- Floor of a robot vacuum's drive gearbox. It also guides the top of the swivelling wheel turret.
- Datum: swivel axis; z 0 at the face on the base.
- Base: a locating ring of 17.2 mm bore round the axis; 2.6 mm screws at (−18.5, 0) and (24, ±18.5).
- Turret journal: 6 mm, up to z 4.7; side load 5 N.
- Gear pins: 2 x 16 mm at x = 16 and 32, lower ends at z −4.3. Gears rest at z 5.0 and 2.1.
- Motor at x = 48, shaft up: can 20.1 mm with flats 15.1 mm apart, boss 6.1 mm; ribs on the base support it from below.
- A hood closes the gears in from above; 2.1 mm holes in it hold the gear pins' upper ends.
- 200,000 a year; nothing adjusted by hand.

Gear centres and the turret's upper bush depend on each other, so I put them all in one ABS moulding.

- A 17 mm spigot drops into the base's ring and centres the plate on the swivel. The screws hold it down and keep it from turning.
- The turret's bush is bored 6.2 mm in a boss of 9.2 mm that rises to z 4.7.
- The pins stand in bosses that reach below the 1.5 mm floor. The bores are 9.3 and 6.4 mm deep, but for the mould they taper by 0.6° a side, from about 2.2 mm at the top to 2.03 mm at the foot, so they hold only the pins' feet and alone would let them lean by about 0.8°. The hood holds the upper ends, and this keeps tooth forces from tilting the pins. The tops of the bosses are the gears' seats.
- The motor hangs in a sleeve 12 mm deep. Its flats stop it from turning and a 6.2 mm hole centres its boss, so it needs no screws.
- A low rib inside the edge locates the hood.

Everything draws straight up or down, without slides.

The part in CadQuery (millimetres):

```python
"""Gearbox plate. The face on the base, the brief's z 0, lies at z 38.5 here."""

import math
import cadquery as cq

THIN = 1.5
DRAFT = 1
FINE = 0.7
THIN_COVE = THIN / 2
CLEAR = 2.9
RUN = 0.2
JOURNAL_D = 6
JOURNAL_Z = (38.2, 43.2)
SHAFT_D = 2
PIN_L = 16
MODULE = 0.5
PINION_TEETH = 15
WHEEL_TEETH = 49
GEAR_STEP = 2.9
STAGE = MODULE * (PINION_TEETH + WHEEL_TEETH) / 2
GEARBOX_Z = 38.5
GEARBOX_CEILING = 49.5
GEAR_Z = 40.7
GEARBOX_R = 14.9
PIN_Z = GEARBOX_CEILING + 0.7 - PIN_L
GEAR_SEAT_D = 4
GEARBOX_SCREWS = [(-18.5, 0), (24, -18.5), (24, 18.5)]
MOTOR_D = 20.1
MOTOR_FLATS = 15.1
MOTOR_BOSS = (6.1, 1.6)


def boss(x, d, z0, z1, draft=DRAFT):
    return cq.Workplane("XY", origin=(x, 0, z0)).circle(d / 2).extrude(z1 - z0, taper=draft)


def bore(x, d, mouth, end, lead, draft):
    """A hole for a shaft, with a lead-in; it narrows toward its end by the draft."""
    way = math.copysign(1, end - mouth)
    return turned(x, (0, mouth), (d / 2 + lead, mouth), (d / 2, mouth + lead * way), (d / 2 - lean(abs(end - mouth) - lead, draft), end), (0, end))


def turned(x, *points):
    """Revolves a profile of (radius, z) about the vertical axis at x."""
    return cq.Workplane("XZ", origin=(x, 0, 0)).polyline(points).close().revolve(360, (0, 0, 0), (0, 1, 0))


def lean(height, draft=DRAFT):
    return height * math.tan(math.radians(draft))


def motor_can(grow, z0, z1):
    """The motor's outline, from z0 to z1; it narrows toward z1."""
    base = cq.Workplane("XY", origin=(3 * STAGE, 0, z0))
    can = base.circle(MOTOR_D / 2 + grow).extrude(z1 - z0, taper=FINE)
    flats = base.rect(MOTOR_FLATS + 2 * grow, 2 * MOTOR_D).extrude(z1 - z0, taper=FINE)
    return can.intersect(flats)


def gearbox_prism(z, height, grow=0):
    length = 3 * STAGE - 2
    r = GEARBOX_R + grow
    return cq.Workplane("XY", origin=(length / 2, 0, z)).slot2D(length + 2 * r, 2 * r).extrude(height)


def gearbox_ear(x, y):
    """An ear round the screw at (x, y), with sides tangent to a circle inside the gearbox."""
    root = max(x, 0)
    reach = math.hypot(x - root, y)
    tangent = math.acos((9 - 3.4) / reach)
    c, s = math.cos(tangent), math.sin(tangent)
    return (
        cq.Workplane("XY", origin=(0, 0, GEARBOX_Z))
        .moveTo(9 * c, -9 * s)
        .lineTo(reach + 3.4 * c, -3.4 * s)
        .threePointArc((reach + 3.4, 0), (reach + 3.4 * c, 3.4 * s))
        .lineTo(9 * c, 9 * s)
        .close()
        .extrude(THIN)
        .rotate((0, 0, 0), (0, 0, 1), math.degrees(math.atan2(y, x - root)))
        .translate((root, 0, 0))
    )


floor = GEARBOX_Z + THIN

plate = gearbox_prism(GEARBOX_Z, THIN)
for x, y in GEARBOX_SCREWS:
    plate = plate.union(gearbox_ear(x, y))
plate = plate.cut(cq.Workplane("XY", origin=(0, 0, GEARBOX_Z)).pushPoints(GEARBOX_SCREWS).circle(CLEAR / 2).extrude(THIN))

lip = gearbox_prism(floor, 0.5, -THIN - 0.25).cut(gearbox_prism(floor, 0.5, -THIN - 1.45))
plate = plate.union(lip)  # locates the hood
plate = plate.union(
    turned(0, (7.1, GEARBOX_Z), (8.5, GEARBOX_Z), (8.5, GEARBOX_Z - 1.6), (8.1, GEARBOX_Z - 2), (7.1, GEARBOX_Z - 2))
)  # centres it on the swivel
plate = plate.union(boss(0, JOURNAL_D + 3.2, floor, JOURNAL_Z[1]))  # the swivel's upper bush
plate = plate.cut(bore(0, JOURNAL_D + RUN, GEARBOX_Z, JOURNAL_Z[1], 0.5, FINE))

for stage in (1, 2):
    x = stage * STAGE
    seat = GEAR_Z + (2 - stage) * GEAR_STEP - 0.1
    plate = plate.union(boss(x, GEAR_SEAT_D, floor, seat, FINE))
    plate = plate.union(boss(x, 5, GEARBOX_Z, PIN_Z - 1.2, FINE))
    plate = plate.cut(bore(x, SHAFT_D + 0.03 + 2 * lean(seat - PIN_Z, 0.6), seat, PIN_Z, 0.2, 0.6))

# A sleeve under the floor. It holds a motor by its flats; the floor centres the motor's boss.
plate = plate.union(motor_can(THIN + 0.2, GEARBOX_Z, GEARBOX_Z - 12))
plate = plate.edges(
    cq.selectors.BoxSelector(
        (3 * STAGE - 10, -12.5, GEARBOX_Z - 0.1),
        (3 * STAGE + 10, 12.5, GEARBOX_Z + 0.1),
        boundingbox=True,
    )
).fillet(THIN_COVE)
plate = plate.cut(motor_can(0.15, GEARBOX_Z - 12, GEARBOX_Z).faces(">Z").edges().fillet(THIN_COVE))
plate = plate.cut(boss(3 * STAGE, MOTOR_BOSS[0] + 0.1, GEARBOX_Z, floor, 0))

result = plate
```
